Design the insulating cover of a sealed 24 V contactor; heights count from its sealing face. Inside, it holds down a 43 mm magnet by its top face at 33 mm. Two 5/16 inch studs at y = ±15 mm have 18 x 12 x 4 mm heads with undersides at 42.5 mm, and knurled 8.13 mm necks to press into the cover, so that they stay when their nuts come off; two #10 studs at x = ±21.5 mm have 7.6 mm square heads, 2.5 mm thick, undersides at 44 mm, on 7.4 mm towers. Their nuts take 5.1 and 1.7 N m, and O-rings of 8 x 1 and 4.5 x 1 mm seal them. A 6 mm spring on the axis needs the space from 42 to 57 mm. Six 2.5 mm rivets on a 58 mm circle, from 30 degrees off x, hold the cover to a 66 mm floor. Cable lugs 18 mm wide must not touch. It is hosed down; 200,000 a year.

Flame-retardant PBT-GF30 insulates and moulds in a two-plate tool, so every pocket runs along the axis; the body, ribs and barrier have 0.6 degree of draft. Walls are 2 mm and the roof 3 mm. The body is 47 mm across at the roof, with two lobes for the towers.

Four ribs hang 13.5 mm from the ceiling and stop the magnet at 33 mm. Closed collars, 3 mm deep with 0.1 mm play, keep the stud heads from turning. The 8.1 mm holes grip the large studs' necks by 0.03 mm. The large O-rings lie in 0.74 mm recesses under the heads, a squeeze of 26%; the small ones sit in recesses from outside.

A dome in the roof takes the spring. The barrier through it is 11 mm high and forks at both ends, between the terminals. The dome starts 10.2 mm from each large stud's axis, so a 9 mm lug radius clears it. The flange is 5 mm thick, cored 3 mm deep from below except at the rivets, with a pair of gussets beside each rivet.

The model, in CadQuery:

```python
"""Housing."""

import cadquery as cq
from math import radians, sqrt, tan

sheet = 2
gasket_t = 2
gasket_squeeze = 0.5
rivet_count, rivet_circle, rivet_start = 6, 29, 30  # evenly spaced
rivet_hole = 2.7
rivet_head_h = 1
draft_angle = 0.6
housing_h, body_r, body_fillet = 49.5, 23.5, 1
wall, roof = 2, 3
lobe_x, lobe_w, lobe_r, lobe_blend = 27.4, 11.8, 3.2, 1.5
flange_r, flange_t, flange_edge = 32.5, 5, 0.5
relief_depth, rivet_boss_d = 3, 6  # the flange is cored out from below
gusset_offset, gusset_t, gusset_h, gusset_foot = 5, 1.6, 13, 29
barrier_l, barrier_t, barrier_h = 20.5, 1.7, 11
fork_l, fork_angle, fork_r, crotch_d = 11.5, 55, 5, 2.2
dome_d, dome_h, pad_d = 9.5, 9.5, 3.5
boss_d, boss_h = 13.5, 1.2
dome_bore = 6.6  # takes the return spring
rib_t, rib_r, rib_angle = 1.8, 16, 35  # four ribs seat the magnet, clear of the arcs
collar_h, collar_play = 3, 0.1  # a collar round each stud's head takes the spanner's 5.1 or 1.7 N m
power_y = 15
power_hole = 8.1
power_head_w = 18
power_head_l = 12
power_head_r = 5.8
coil_x = 21.5
coil_hole = 5
coil_head_w = 7.6
coil_head_r = 1.2
power_seal_seat, power_seal_depth = 10.7, 0.74  # squeezed under the head
coil_seal_seat, coil_seal_mouth, coil_seal_depth = 6.3, 6.9, 1.6  # squeezed on the plain shank under the flat washer, which leaves the whole head to bear
lead_in = 0.4
magnet_seat_h = 5.5
cup_h = 26.5
flux_washer_t = 2.5
base_z = rivet_head_h
gasket_z = base_z + sheet
housing_z = gasket_z + gasket_t - gasket_squeeze
roof_z = housing_z + housing_h
ceiling_z = roof_z - roof
cup_z = gasket_z + magnet_seat_h
flux_washer_z = cup_z + cup_h
rib_z = flux_washer_z + flux_washer_t
slope = tan(radians(draft_angle))
power_places = [(0, -power_y), (0, power_y)]
coil_places = [(-coil_x, 0), (coil_x, 0)]


def rivet_pattern():
    return cq.Workplane().polarArray(rivet_circle, rivet_start, 360, rivet_count)


def body_outline(grow, z=0):
    """The round body with a lobe for each coil stud, larger all round by grow."""
    r, x, y = body_r + grow, lobe_x + grow, lobe_w / 2 + grow
    # centres of the lobe's corners and of the blends into the round body
    corner_x, corner_y = lobe_x - lobe_r, lobe_w / 2 - lobe_r
    blend_y = lobe_w / 2 + lobe_blend
    blend_x = sqrt((body_r + lobe_blend) ** 2 - blend_y**2)
    # where the blend meets the round body
    meet_x = blend_x * r / (body_r + lobe_blend)
    meet_y = blend_y * r / (body_r + lobe_blend)
    return (
        cq.Workplane(origin=(0, 0, z))
        .moveTo(x, -corner_y)
        .lineTo(x, corner_y)
        .tangentArcPoint((corner_x, y), relative=False)
        .lineTo(blend_x, y)
        .tangentArcPoint((meet_x, meet_y), relative=False)
        .threePointArc((0, r), (-meet_x, meet_y))
        .tangentArcPoint((-blend_x, y), relative=False)
        .lineTo(-corner_x, y)
        .tangentArcPoint((-x, corner_y), relative=False)
        .lineTo(-x, -corner_y)
        .tangentArcPoint((-corner_x, -y), relative=False)
        .lineTo(-blend_x, -y)
        .tangentArcPoint((-meet_x, -meet_y), relative=False)
        .threePointArc((0, -r), (meet_x, -meet_y))
        .tangentArcPoint((blend_x, -y), relative=False)
        .lineTo(corner_x, -y)
        .tangentArcPoint((x, -corner_y), relative=False)
        .close()
    )


def make_body(inset, height):
    """The drafted body, smaller all round by inset."""
    grow = housing_h * slope - inset
    bottom = body_outline(grow).val()
    top = body_outline(grow - height * slope, height).val()
    return cq.Workplane(obj=cq.Solid.makeLoft([bottom, top], True))


def make_gusset():
    """On the flange, running outward along x."""
    root = body_r - wall / 2
    return (
        cq.Workplane()
        .moveTo((root + gusset_foot) / 2, 0)
        .rect(gusset_foot - root, gusset_t)
        .workplane(offset=gusset_h)
        .moveTo(root + wall / 8, 0)
        .rect(wall / 4, gusset_t - 2 * gusset_h * slope)
        .loft()
    )


def make_barrier():
    """The forked wall that keeps the four terminals apart, with the return spring's dome in its middle."""
    fork = (
        cq.Workplane()
        .moveTo(fork_l / 2, 0)
        .rect(fork_l, barrier_t)
        .extrude(barrier_h, taper=draft_angle)
        .faces(">Z")
        .edges(">X")
        .fillet(fork_r)
    )
    end = (
        cq.Workplane()
        .circle(crotch_d / 2)
        .extrude(barrier_h, taper=draft_angle)
        .union(fork.rotate((0, 0, 0), (0, 0, 1), -fork_angle))
        .union(fork.rotate((0, 0, 0), (0, 0, 1), fork_angle))
        .translate((barrier_l / 2, 0, 0))
    )
    web = cq.Sketch().rect(barrier_l, barrier_t).circle(pad_d / 2).clean()
    return (
        cq.Workplane()
        .circle(dome_d / 2)
        .extrude(dome_h, taper=draft_angle)
        .faces(">Z")
        .edges()
        .fillet(body_fillet)
        .union(cq.Workplane().placeSketch(web).extrude(barrier_h, taper=draft_angle))
        .union(end)
        .union(end.rotate((0, 0, 0), (0, 0, 1), 180))
    )


def make_collar(width, length, radius):
    """Hangs from the ceiling round a stud's head of these sizes."""
    outer, inner = [
        cq.Workplane()
        .rect(width + 2 * grow, length + 2 * grow)
        .extrude(-collar_h)
        .edges("|Z")
        .fillet(radius + grow)
        for grow in (collar_play + rib_t, collar_play)
    ]
    collar = outer.cut(inner)
    mouth = collar.faces("<Z").val().innerWires()[0]
    return collar.newObject(mouth.Edges()).chamfer(lead_in)


ceiling = housing_h - roof
gusset, barrier = make_gusset(), make_barrier()
power_collar = make_collar(power_head_w, power_head_l, power_head_r)
coil_collar = make_collar(coil_head_w, coil_head_w, coil_head_r)

rib_h = ceiling_z - rib_z
rib = (
    cq.Workplane(origin=((rib_r + body_r) / 2, 0, ceiling))
    .rect(body_r - rib_r, rib_t)
    .workplane(offset=-rib_h)
    .rect(body_r - rib_r - 2 * rib_h * slope, rib_t - 2 * rib_h * slope)
    .loft()
)
room = make_body(wall, ceiling)
for angle in (rib_angle, 180 - rib_angle, 180 + rib_angle, 360 - rib_angle):
    room = room.cut(rib.rotate((0, 0, 0), (0, 0, 1), angle))
for places, collar in ((power_places, power_collar), (coil_places, coil_collar)):
    for x, y in places:
        room = room.cut(collar.translate((x, y, ceiling)))
room = room.union(
    cq.Workplane(origin=(0, 0, ceiling))
    .circle(dome_bore / 2)
    .extrude(roof + dome_h - wall, taper=draft_angle)
)

housing = (
    cq.Workplane()
    .circle(flange_r)
    .extrude(flange_t, taper=draft_angle)
    .faces(">Z")
    .edges()
    .fillet(flange_edge)
    .union(make_body(0, housing_h))
)
foot = housing.faces("|Z").faces("<Z[1]").val().innerWires()[0]
top = housing.faces(">Z").val()
housing = housing.newObject(foot.Edges() + top.Edges()).fillet(body_fillet)

for i in range(rivet_count):
    for y in (-gusset_offset, gusset_offset):
        housing = housing.union(
            gusset.translate((0, y, flange_t)).rotate((0, 0, 0), (0, 0, 1), rivet_start + i * 360 / rivet_count)
        )
housing = (
    housing.union(barrier.translate((0, 0, housing_h)))
    .union(cq.Workplane(origin=(0, 0, housing_h)).pushPoints(power_places).circle(boss_d / 2).extrude(boss_h))
    .cut(room)
)

relief = (
    cq.Workplane()
    .circle(flange_r - wall)
    .extrude(relief_depth)
    .cut(body_outline(housing_h * slope).extrude(relief_depth))
    .cut(rivet_pattern().rect(2 * rivet_boss_d, rivet_boss_d).extrude(relief_depth))
)
housing = housing.cut(relief).cut(rivet_pattern().circle(rivet_hole / 2).extrude(flange_t))

power_plane = cq.Workplane(origin=(0, 0, ceiling)).pushPoints(power_places)
housing = housing.cut(power_plane.circle(power_hole / 2).extrude(roof + boss_h, combine=False))
housing = housing.cut(
    cq.Workplane(origin=(0, 0, ceiling))
    .pushPoints(power_places)
    .circle(power_seal_seat / 2)
    .extrude(power_seal_depth)
)

coil_bore = (
    cq.Workplane("XZ")
    .polyline(
        [
            (0, 0),
            (0, -roof),
            (coil_hole / 2, -roof),
            (coil_hole / 2, -coil_seal_depth),
            (coil_seal_seat / 2, -coil_seal_depth),
            (coil_seal_seat / 2, -lead_in),
            (coil_seal_mouth / 2, 0),
        ]
    )
    .close()
    .revolve(360, (0, 0, 0), (0, 1, 0))
)
for x, y in coil_places:
    housing = housing.cut(coil_bore.translate((x, y, housing_h)))

result = housing
```
